Design the cover for a motor controller on the side of a drone's motor mount. Origin: where motor axis and arm axis cross; x outboard, y sideways, z up.

The mount's flat side is at y = 46, x −77 to 50, with M4 threads at x −64, z ±27 and at x 46, z 0. Outboard of x 50 an end cap carries this side on at y = 45.7, flat to about z ±40. The controller fills x −26 to 39, z ±42. Its mounting ears reach x −36 to 50 at z ±22 to ±38, up to y = 50, and their screw heads up to y = 54. Its fins lie between y 50 and 70 and blow out at both z ends. A 60 mm square fan, centred at x 8, stands on them up to y = 86 and draws from its outer side. A foam partition at y 71 to 74 will seal against your inside walls.

The controller loses 115 W in hover and must breathe outside air only. Keep inside z ±65, because motors turn beyond. Expect sun, rain and hose spray. One shape must fit both sides of all four mounts: 480 a year.

At 480 a year from one shape, an injection mould pays, and ASA stands sun and rain. The wall is 2 mm, but thins to 1.3 mm along the outboard crease at y = 99, which ASA still fills. The shell narrows from 108 mm high at the mount to 82 mm at y = 103, so every side leans by at least 1.6 degrees and leaves the mould freely.

Air sets the openings. Nine slots of 20 × 5 mm above and nine below lie in line with the fins, y 50.5 to 70.5, on the mount's side of the partition. Two slides in the mould form them. Six inlet slots, 6 mm wide, lie beyond the partition in the slope that faces the aircraft's body. They run in the mould's opening direction and need no slide. Inside, 15 mm stay free over the middle of the fan.

Water that enters by the inlets needs its own way out: without a drain beyond the partition, rain and hose spray would stand there up to 17 mm deep, just under the fan. So a 5 mm hole lies at x −28, y 77 in both the upper and the lower wall, close to the partition, where the floor is lowest. Whichever way up the wing is fitted, one of them drains it, and what drips in by the other falls 3.5 mm clear of the fan. The two holes have 39 mm² beside the inlets' 1100, so under 4% of the fan's air can come back from the outlets. The same two slides form them.

The three screws sit at the bottom of 8.5 mm wells on 3 mm feet, so short M4 screws reach the mount. Shape and slots are symmetric about z = 0, so the same wing fits either side turned over.

The part in FreeCAD (millimetres):

```python
"""Pod wing."""

import math
import FreeCAD as App
import Part
from FreeCAD import Vector

DRAFT, WELL_D = 1, 8.5  # moulded covers, and the wells that their screws lie in
SLOPE = math.tan(math.radians(DRAFT))
MOUNT_W = 92
MOUNT_H = 120
ESC_X = (-26, 39)
ESC_H = 84
ESC_FLANGE = 4
FIN_H = 20
WING_ROWS = [(46, -77, 57.5, 108), (52, -75, 57.3, 107), (80, -39, 56.5, 98), (99, -13, 41, 90), (103, -7, 35, 82)]  # y, back, front, height
WING_EDGE, SKIN = 9, 2
INLET_X, INLET_W, INLET_PITCH, INLETS = (-42, -10), 6, 11, 6
OUTLET_W = 5
OUTLET_PITCH = 8
OUTLETS = 9
WING_SCREWS, WING_FOOT = [(-64, -27), (-64, 27), (46, 0)], 3
WING_DRAIN_D, WING_DRAIN = 5, (-28, 77)  # x and y; just beyond the foam partition, and clear of the fan
CLEAR = {3: 3.4, 4: 4.5, 5: 5.5, 6: 6.6, 8: 9}
X = Vector(1, 0, 0)
Y = Vector(0, 1, 0)
Z = Vector(0, 0, 1)
SIDES = (1, -1)


def drill(d, depth, places, way=Y):
    return [Part.makeCylinder(d / 2, depth, p, way) for p in places]


def well(d, depth, places):
    """A cone that is d across at its place and widens by the draft."""
    return [Part.makeCone(d / 2, d / 2 + depth * SLOPE, depth, p, Y) for p in places]


def slot(centre, length, width, along, way):
    """A round-ended slot, length overall, swept from its centre by way."""
    side = way.cross(along).normalize() * (width / 2)
    end = along * ((length - width) / 2)
    tip = along * (length / 2)
    a, b = centre - end - side, centre + end - side
    c, d = centre + end + side, centre - end + side
    curves = [
        Part.LineSegment(a, b),
        Part.Arc(b, centre + tip, c),
        Part.LineSegment(c, d),
        Part.Arc(d, centre - tip, a),
    ]
    return Part.Face(Part.Wire([curve.toShape() for curve in curves])).extrude(way)


def rounded_rectangle(y, back, front, high, r):
    """A wire across the wing at y, centred on z = 0."""
    top = high / 2 - r
    corners = [(front - r, top, 0), (back + r, top, 90), (back + r, -top, 180), (front - r, -top, 270)]
    arcs = []
    for x, z, start in corners:
        angles = [math.radians(start + turn) for turn in (0, 45, 90)]
        arcs.append(Part.Arc(*[Vector(x + r * math.cos(a), y, z + r * math.sin(a)) for a in angles]))
    edges = []
    for n, arc in enumerate(arcs):
        edges.append(arc.toShape())
        edges.append(Part.LineSegment(arc.EndPoint, arcs[(n + 1) % 4].StartPoint).toShape())
    return Part.Wire(edges)


FIN_ROOT = MOUNT_W / 2 + ESC_FLANGE


def wing_body(inset):
    """The wing as a solid; with inset, the room inside it, open toward the mount."""
    rows = []
    for n, (y, back, front, high) in enumerate(WING_ROWS):
        back, front = back + 1.5 * inset, front - 1.2 * inset
        y -= inset * (n in (0, len(WING_ROWS) - 1))
        rows.append(rounded_rectangle(y, back, front, high - 2 * inset, WING_EDGE - inset))
    return Part.makeLoft(rows, True, True)


WING_WELLS = [Vector(x, MOUNT_W / 2, z) for x, z in WING_SCREWS]


def wing_slots(side):
    """The controller's air leaves by these, above and below, in line with its fins."""
    slots = []
    for n in range(OUTLETS):
        x = sum(ESC_X) / 2 + (n - (OUTLETS - 1) / 2) * OUTLET_PITCH
        centre = Vector(x, FIN_ROOT + FIN_H / 2 + 0.5, side * ESC_H / 2)
        slots.append(slot(centre, FIN_H, OUTLET_W, Y, Z * (side * MOUNT_H)))
    return slots


room = wing_body(SKIN)
for post in well(WELL_D + 2 * SKIN, ESC_H, [p - Y * SKIN for p in WING_WELLS]):
    room = room.cut(post)

wing = wing_body(0).cut(room)
cuts = drill(CLEAR[4], ESC_H, WING_WELLS)
cuts += well(WELL_D, ESC_H, [p + Y * WING_FOOT for p in WING_WELLS])
for s in SIDES:
    cuts += wing_slots(s)
for n in range(INLETS):  # the fan draws through these, in the slope that faces the body
    centre = Vector(sum(INLET_X) / 2, FIN_ROOT, (n - (INLETS - 1) / 2) * INLET_PITCH)
    cuts.append(slot(centre, INLET_X[1] - INLET_X[0], INLET_W, X, Y * ESC_H))
cuts += drill(WING_DRAIN_D, MOUNT_H, [Vector(*WING_DRAIN, -MOUNT_H / 2)], Z)  # through both walls, as either may lie below
for tool in cuts:
    wing = wing.cut(tool)

result = wing.removeSplitter()
Part.show(result)
```
